The last pinion of a small servo drives the output wheel: 30 teeth, module 0.4, 20°, shift -0.4, at 8.2 mm centres, with 107 N at the teeth in a stall. Heights are from the lower bush's thrust face. The output wheel lies from 3.3 to 5.9 mm. A 35-tooth wheel, 1.8 mm thick, is pressed on from 6.3 to 8.1 mm and must not slip at 0.24 N m. Below 3.3 mm another gear with a bore of about 2 mm turns freely on this part's axis, with room for a 0.25 mm fillet. Bronze bushes of 2.0 mm bore guide both ends, from -1.65 to 0 and from 8.34 to 10.54 mm; they carry about 60 and 95 N. The maker can't finish hardened bores under 3 mm. Yearly need: 10,000.

The teeth must be hard, and a hardened bore this small can't be finished. So pinion and shaft are one piece, and only outside diameters need grinding.

The centres ask for 11 teeth, shifted +0.4 against undercut and to match the wheel. The toothed length for this mesh is 3.0 mm, more than the output wheel's 2.6 mm face. Above that the teeth are turned down to 4.9 mm, which gives the pressed wheel a toothed seat and a shoulder.

A pin of 1.985 mm at each end leaves 0.015 mm of play in the bushes. The lower one is long, because the free gear turns on it. It is bent by 60 N x 4.1 mm = 246 N mm, which is about 320 MPa at its root. That calls for a strong steel and a 0.25 mm fillet; the short upper pin has 0.1 mm. 16MnCr5 is turned from bar, hobbed, case-hardened and ground: a hard skin for teeth and pins over a tough core.

The part in FreeCAD (millimetres):

```python
"""Third pinion. The solid starts at height 0 with the end of its lower pin, 1.6 mm below the lower bush's thrust face.

The heights among the constants are the servo's, in which that thrust face is at 17.5.
"""

import math

import FreeCAD as App
import Part
from FreeCAD import Vector

FIT = 0.05  # the lower pin ends this far above the lower end of its bush
PRESSURE_ANGLE, BACKLASH = 20.0, 0.01  # each gear's teeth are this much thinner
MODULE, TEETH, SHIFT, ADDENDUM = 0.4, 11, 0.4, 0.9
TIP_D = MODULE * (TEETH + 2 * SHIFT + 2 * ADDENDUM)
ROOT_D = MODULE * (TEETH + 2 * SHIFT - 2.5)

OUTPUT_WHEEL_Z = 20.8
THIRD_Z = 23.8
END_PLAY = 0.03
TRAIN_TOP = 25.75
THIRD_STUB_D = 4.9
TOOTH_BEVEL = 0.12  # the teeth fall back from each thrust face, so that only its plain ring bears
PIN_HOLE, PIN_PLAY, PIN_CHAMFER, PIN_TOP = 2.0, 0.015, 0.25, 27.85
PIN_D = PIN_HOLE - PIN_PLAY
PIN_FILLET = 0.1
LONG_PIN_FILLET = 0.25
SHANK_LENGTH = 1.45
NEST_Z = 17.3


def polar(r, angle):
    return Vector(r * math.cos(angle), r * math.sin(angle), 0)


def half_tooth(r):
    """Half the angle that an involute tooth takes at radius r."""
    pressure = math.radians(PRESSURE_ANGLE)
    at_r = math.acos(min(MODULE * TEETH / 2 * math.cos(pressure) / r, 1))
    thickness = MODULE * (math.pi / 2 + 2 * SHIFT * math.tan(pressure)) - BACKLASH
    return thickness / (MODULE * TEETH) + math.tan(pressure) - pressure - math.tan(at_r) + at_r


def spline(points):
    curve = Part.BSplineCurve()
    curve.interpolate(points)
    return curve.toShape()


def teeth():
    """A spur gear's outline with rounded roots, and a tooth on +X."""
    root, tip = ROOT_D / 2, TIP_D / 2
    start = max(root + 0.4 * MODULE, MODULE * TEETH / 2 * math.cos(math.radians(PRESSURE_ANGLE)))
    flank = [polar(r, half_tooth(r)) for r in (start + (tip - start) * k / 5 for k in range(6))]
    other_flank = [Vector(p.x, -p.y, 0) for p in flank]
    pitch, foot = 2 * math.pi / TEETH, half_tooth(start)
    tooth = [
        spline(other_flank),
        Part.Arc(other_flank[-1], Vector(tip, 0, 0), flank[-1]).toShape(),
        spline(flank[::-1]),
        Part.Arc(flank[0], polar(root, pitch / 2), polar(start, pitch - foot)).toShape(),
    ]
    edges = [edge.rotated(Vector(0, 0, 0), Vector(0, 0, 1), 360 * k / TEETH) for k in range(TEETH) for edge in tooth]
    return Part.Face(Part.Wire(edges))


def turned(profile):
    """A solid turned about Z from a half section of (radius, height) points."""
    # The section lies on -X, so that the seam falls between two teeth.
    points = [Vector(-r, 0, z) for r, z in profile]
    section = Part.Face(Part.makePolygon(points + points[:1]))
    return section.revolve(Vector(0, 0, 0), Vector(0, 0, 1), 360)


def pinion_rim():
    """The pinion's outside from its lower thrust face to its upper one, as (radius, height); the stub starts at the step."""
    land, tip, small = ROOT_D / 2 - END_PLAY, TIP_D / 2, THIRD_STUB_D / 2
    return [
        (land, OUTPUT_WHEEL_Z),
        (tip, OUTPUT_WHEEL_Z + TOOTH_BEVEL),
        (tip, THIRD_Z),
        (small, THIRD_Z),
        (small, TRAIN_TOP - TOOTH_BEVEL),
        (land, TRAIN_TOP),
    ]


def on_pins(rim, foot):
    """The half section of a pinion with a pin at each end, from the height of its foot."""
    r, c = PIN_D / 2, PIN_CHAMFER
    points = [(0, foot), (r - c, foot), (r, foot + c), (r, rim[0][1]), *rim, (r, rim[-1][1]), (r, PIN_TOP - c), (r - c, PIN_TOP), (0, PIN_TOP)]
    return [(x, z - foot) for x, z in points]


THIRD_PINION_Z = NEST_Z - SHANK_LENGTH + FIT
blank = on_pins(pinion_rim(), THIRD_PINION_Z)

pinion = turned(blank)
for (r, z), radius in ((blank[3], LONG_PIN_FILLET), (blank[-4], PIN_FILLET)):
    corner = [
        e for e in pinion.Edges
        if isinstance(e.Curve, Part.Circle) and abs(e.Curve.Radius - r) < 0.01 and abs(e.Curve.Center.z - z) < 0.01
    ]
    pinion = pinion.makeFillet(radius, corner)
pinion = pinion.common(teeth().extrude(Vector(0, 0, blank[-1][1])))

result = pinion.removeSplitter()
Part.show(result)
```
